Please design the support for two load nuts and the control board inside a slim relay. Zero is the middle of the heat sink's face, x right, y up, z forward.

- Earthed copper plate: front at z = 2.5, about 125 °C.
- Nuts: square M4, 7 x 7 x 3.2 mm, at x = -4.2, y = ±34. They clamp copper pads whose undersides lie at z = 14.2 and which bend back at |y| = 29.2.
- Screws: 1.2 N m, live, tips at z = 7.
- Soldered leads: left of x = -0.2, up to z = 6.3 behind the board. Your part enters from the right.
- Ceramic plates under the leads: out to x = 1.3, up to z = 3.1, |y| = 0.3 to 16.3.
- Gel: poured at the left, must spread to the right, level at z = 7.3.
- Board: 18.8 x 53 mm, back at z = 10, 1.6 mm holes at x = 0.9, y = ±23. Screw terminals at x = 6.2, y = ±12.
- Housing round the pads: x = -9.55 to 1.15, |y| to 38.6.
- Housing's screw bosses: right of x = 1.8, from |y| = 30.1 outward, down to the plate.

Insulation is 2,000 V; volume is 100,000 a year.

Tightening torque must not reach the soldered leads, so each nut sits in a plastic tower. The pocket is 7.2 mm square and 3.2 mm deep. The nut lies flush and bears on the copper, which keeps the clamping force out of the plastic. If the nut takes all 1.2 N m, each of its four sides pushes with 1,200 / (4 x 2.33) = 129 N, or about 12 MPa on half a side. The housing backs three of the tower's walls from about 0.1 mm away.

Under the nut, a closed well ends 0.5 mm behind the screw's tip. Its 1.2 mm floor stands between the live screw and the earthed plate.

A beam joins the towers just right of the leads. It stops 2 mm above the plate, so gel can flow beneath. Ribs carry the board at its ends, its middle and behind each terminal, and two 1.4 mm dowels locate it.

Glass-filled, flame-retardant PBT stands the hot plate. Every feature draws along z, so the mould needs no slides.

CAD program (CadQuery, mm):

```python
"""Carrier. Slides in under the leads' pads and stands on the heat plate: a tower for each load nut, and ribs under the board."""

import cadquery as cq

WIDTH = 22.5
WALL, DRAFT = 1.2, 0.5
LOAD_X = -4.2
LOAD_Y = 34
INPUT_Y = 12
LOAD_SEAT = 14.2
BAY_END = 38.6
PLATE_T = 2.5
LEAD_T = 1
LEAD_RISER = 27.9
PAD_W = 10.4
COPPER_R = 0.8
GEL_Z, BOARD_Z, BOARD_T, BOARD_W, BOARD_H = 7.3, 10, 1.6, 18.8, 53
BOARD_TOP = BOARD_Z + BOARD_T
BOARD_END = (BOARD_H / 2 - WALL, BOARD_H / 2)
BEAM_X, BEAM_Z, DOWEL_Y, DOWEL_D, WELL = (0.1, 1.7), 4.5, 23, 1.4, 6.5
LOAD_NUT = (4, 7, 3.2)  # thread, across flats, height
BOTH = (1, -1)


def span(size, middle=0):
    return middle - size / 2, middle + size / 2


def times(side, pair):
    return side * pair[0], side * pair[1]


def block(xs, ys, zs, r=0, taper=DRAFT):
    """A block with corners r (a peg, if r is half its side), full size at the first z and drafted toward the second."""
    w, h, rise = abs(xs[1] - xs[0]), abs(ys[1] - ys[0]), zs[1] - zs[0]
    base = cq.Workplane("XY", origin=(sum(xs) / 2, sum(ys) / 2, zs[0]))
    if 2 * r > w - 0.01:
        base = base.circle(r)
    elif r:
        base = base.placeSketch(cq.Sketch().rect(w, h).vertices().fillet(r))
    else:
        base = base.rect(w, h)
    return base.extrude(rise, taper=taper)


thread, nut, nut_h = LOAD_NUT
edge, well = BOARD_W / 2 - 0.2, thread + 0.7
carrier = block(BEAM_X, span(2 * LOAD_Y), (BOARD_Z, BEAM_Z))
for y in (0, INPUT_Y, -INPUT_Y):
    carrier = carrier.union(block((BEAM_X[1] - 0.2, edge), span(WALL, y), (BOARD_Z, PLATE_T)))
for end in BOTH:
    carrier = (
        carrier
        .union(block((BEAM_X[1] - 0.2, edge), times(end, BOARD_END), (BOARD_Z, PLATE_T)))
        .union(block((-edge, BEAM_X[1] - 0.2), times(end, BOARD_END), (BOARD_Z, GEL_Z + 0.3), taper=0))
        .union(block(span(DOWEL_D, sum(BEAM_X) / 2), span(DOWEL_D, end * DOWEL_Y), (BOARD_Z, BOARD_TOP - 0.2), r=DOWEL_D / 2, taper=2))
        # Tower on two feet, with the nut's pocket and a closed well for the screw's tip
        .union(block(span(PAD_W + 0.1, LOAD_X), times(end, (LEAD_RISER + LEAD_T / 2 + COPPER_R, BAY_END - 0.1)), (BOARD_Z, LOAD_SEAT)))
        .union(block((LOAD_X - well / 2 - WALL, BEAM_X[0] + 0.4), span(well + 2 * WALL, end * LOAD_Y), (BOARD_Z, PLATE_T), r=0.5))
        .cut(block(span(WIDTH), span(well, end * LOAD_Y), (PLATE_T, WELL - WALL)))
        .cut(block(span(nut + 0.2, LOAD_X), span(nut + 0.2, end * LOAD_Y), (LOAD_SEAT, LOAD_SEAT - nut_h), r=0.4))
        .cut(block(span(well, LOAD_X), span(well, end * LOAD_Y), (LOAD_SEAT - nut_h, WELL), r=well / 2))
    )

result = carrier
```
